A picking robot's base plate stops just past the front of its motors. This part carries each lobe on over the motor and holds the cable entry.

Datum: robot axis, x along the arm, z = 0 at the plate's underside.
- The plate is 40 mm high and ends at y = −270, from x = −63 to 313.
- M6 threads in its side edges at z = 26: (313, −226) and (313, −256) on the straight side; (−79, −229) and (−68, −257) on the other, which slants at 69° to x.
- Cable entry frame, from below: opening 36 × 65 centred on (116, −334), four M5 on 32 × 83.
- Optional motor cover, from below: M5 at (200, −682), (178, −724), (222, −724); round end of radius 113 about (200, −645); its rim's straight side at x = 84 needs a locating mark.
- The motor's top is at z = −42.
- Load: leads, light fittings and shaking. Dry hall.
- 300 a year.

The part reaches almost 500 mm beyond the plate but carries little, so folded sheet does it: 5052-H32, 2.5 mm, cut by laser and bent at an inner radius of 3.75 mm. A flat sheet that long would flap. Walls 40 mm high along both sides cure this: each has 2.5 × 40³ / 12 = 13,300 mm⁴, where the flat sheet, 376 mm wide, has about 490.

The side walls run on past the seam as tabs 56 mm long, which lie against the plate's edges and take two M6 each. A third wall runs along most of the seam between them. Small round reliefs end the bends, so the corners do not tear. The round end stays flat, since a brake only folds straight lines.

Thin sheet holds no useful M5 thread, so the seven holes for entry frame and cover are 6.4 mm, for self-clinching nuts. A groove 0.3 mm deep in the underside marks the cover's rim.

The model, in build123d:

```python
"""Base wing."""

from functools import cache
from math import asin, atan2, cos, degrees, hypot, radians, sin, tan
from build123d import *

SHOULDER_R = 200
CLEARANCE = {3: 3.4, 4: 4.5, 5: 5.5, 6: 6.6, 8: 9.0, 10: 11.0}
BRACKET_R = 113
BASE_T = 40
LOBE_EDGE = SHOULDER_R + BRACKET_R
LOBE_TIP = 645
NOTCH_X = 212
NOTCH_Y = 15
SEAM = 270  # the base is wider than the mill's table, so each lobe ends in a wing of folded sheet
SHEET, BEND_RATIO = 2.5, 1.5  # inner radius to thickness
WING_TAB = 56
WING_TAB_Z = 12
WING_GAP = 6
WING_SCREWS = (14, 44)
WING_SCREW_Z = 26
WING_ROOT = (0, 262)
CLINCH_HOLE = 6.4  # self-clinching nut M5
GROOVE_X = 84
GROOVE_W = 1.5
GROOVE_DEPTH = 0.3
GROOVE_TO = 640
COVER_HOLES = ((200, -682), (178, -724), (222, -724))
ENTRY_X = 116
ENTRY_Y = -334
ENTRY_CUT = (36, 65)
ENTRY_HOLES = (32, 83)
HIGH = (Align.CENTER, Align.CENTER, Align.MAX)
SIDES = (-1, 1)


def polar(r, angle):
    return r * cos(radians(angle)), r * sin(radians(angle))


def turn(point, angle):
    return polar(hypot(*point), degrees(atan2(point[1], point[0])) + angle)


def facing(origin, normal):
    return Plane(origin, z_dir=normal).location


def bore(d, depth):
    Cylinder(d / 2, depth, align=HIGH, mode=Mode.SUBTRACT)


def block(x, y, z):
    """A box between two values on each axis."""
    with BuildPart() as part:
        with Locations((x[0], y[0], z[0])):
            Box(x[1] - x[0], y[1] - y[0], z[1] - z[0], align=Align.MIN)
    return part.part


def strip(a, b, width):
    with BuildSketch() as bar:
        with Locations(Pos((a[0] + b[0]) / 2, (a[1] + b[1]) / 2) * Rot(0, 0, degrees(atan2(b[1] - a[1], b[0] - a[0])))):
            Rectangle(hypot(b[0] - a[0], b[1] - a[1]), width)
    return bar.sketch


def polygon(corners):
    area = sum(a[0] * b[1] - a[1] * b[0] for a, b in zip(corners, [*corners[1:], corners[0]]))
    with BuildSketch() as shape:
        Polygon(*(corners if area > 0 else corners[::-1]), align=None)
    return shape.sketch


def sink(sketch, z, depth):
    """Cuts a sketch from height z upward."""
    extrude(Pos(0, 0, z) * sketch, depth, dir=(0, 0, 1), mode=Mode.SUBTRACT)


def flank():
    """The slanted edge behind a motor: where it crosses the seam, and where it meets the lobe's round end."""
    start = turn((NOTCH_X, NOTCH_Y), -120)
    dx, dy = SHOULDER_R - start[0], -LOBE_TIP - start[1]
    heading = degrees(atan2(dy, dx) - asin(BRACKET_R / hypot(dx, dy)))
    x, y = polar(BRACKET_R, heading - 90)
    return (start[0] + (-SEAM - start[1]) / tan(radians(heading)), -SEAM), (SHOULDER_R + x, -LOBE_TIP + y)


SEAM_END, FLANK_END = flank()
ENTRY_SCREWS = [(ENTRY_X + sx * ENTRY_HOLES[0] / 2, ENTRY_Y + sy * ENTRY_HOLES[1] / 2) for sx in SIDES for sy in SIDES]
FOLD = (BEND_RATIO + 1.5) * SHEET  # a bend and its relief
FLANK = Vector(FLANK_END) - Vector(SEAM_END)
SEAM_ENDS = [Pos(*SEAM_END) * Rot(0, 0, degrees(atan2(FLANK.Y, FLANK.X))), Pos(LOBE_EDGE, -SEAM) * Rot(0, 0, 90)]  # x along the edge, y into the lobe
WING_HOLES = [end * facing((s * x, 0, WING_SCREW_Z), (0, -1, 0)) for end, s in zip(SEAM_ENDS, SIDES) for x in WING_SCREWS]
WING_WALLS = [  # outer corner, span of the bend, span of the tab, reliefs
    *[(end * Pos(0, -SHEET), sorted((-s * WING_GAP, -s * length)), sorted((-s * WING_GAP, s * WING_TAB)), [-s * (length + SHEET / 2)])
      for end, s, length in zip(SEAM_ENDS, SIDES, (FLANK.length, LOBE_TIP - SEAM))],
    (Pos(WING_ROOT[1], -SEAM) * Rot(0, 0, 180), WING_ROOT, WING_ROOT, [x + s * SHEET / 2 for x, s in zip(WING_ROOT, SIDES)])]
WING_GROOVE = ((GROOVE_X, -SEAM - 2 * FOLD), (GROOVE_X, -GROOVE_TO))


def groove(ends):
    with BuildSketch() as slot:
        SlotArc(Edge.make_line(*ends), GROOVE_W)
    return slot.sketch


@cache
def wing_floor():
    """What stays flat between the bends."""
    with BuildSketch() as floor:
        add(polygon([(LOBE_EDGE, -LOBE_TIP), (LOBE_EDGE, -SEAM), SEAM_END, FLANK_END]))
        with Locations((SHOULDER_R, -LOBE_TIP)):
            Circle(BRACKET_R + SHEET)
        for corner, bend, tab, reliefs in WING_WALLS:
            with Locations(corner):
                add(strip((min(*bend, *tab) - SHEET, 0), (max(*bend, *tab) + SHEET, 0), 2 * FOLD), mode=Mode.SUBTRACT)
                with Locations(*[(x, FOLD) for x in reliefs]):
                    Circle(SHEET / 2, mode=Mode.SUBTRACT)
        add(entry_cut(), mode=Mode.SUBTRACT)
        with Locations(*ENTRY_SCREWS, *COVER_HOLES):
            Circle(CLINCH_HOLE / 2, mode=Mode.SUBTRACT)
    return floor.sketch


def entry_cut():
    """Wide enough for the plugs."""
    with BuildSketch() as cut, Locations((ENTRY_X, ENTRY_Y)):
        RectangleRounded(*ENTRY_CUT, 4.5)
    return cut.sketch


@cache
def make_base_wing():
    """A tray whose side walls run on as tabs beside the base."""
    with BuildPart() as part:
        extrude(wing_floor(), SHEET, dir=(0, 0, 1))
        for corner, bend, tab, _ in WING_WALLS:
            extrude(corner * (Plane.YZ.offset(bend[0]) * angle_section(FOLD, BASE_T, SHEET)), bend[1] - bend[0])
            add(corner * block(tab, (0, SHEET), (WING_TAB_Z, BASE_T)))
        with Locations(*[at * Pos(0, 0, SHEET) for at in WING_HOLES]):
            bore(CLEARANCE[6], SHEET)
        sink(groove(WING_GROOVE), 0, GROOVE_DEPTH)
    return part.part


def angle_section(foot, height, t):
    """A sheet bent up square, from its outer corner."""
    with BuildSketch() as section:
        Polygon((0, 0), (foot, 0), (foot, t), (t, t), (t, height), (0, height), align=None)
        fillet(section.vertices().sort_by_distance((t, t))[0], BEND_RATIO * t)
        fillet(section.vertices().sort_by_distance((0, 0))[0], BEND_RATIO * t + t)
    return section.sketch


result = make_base_wing()
```
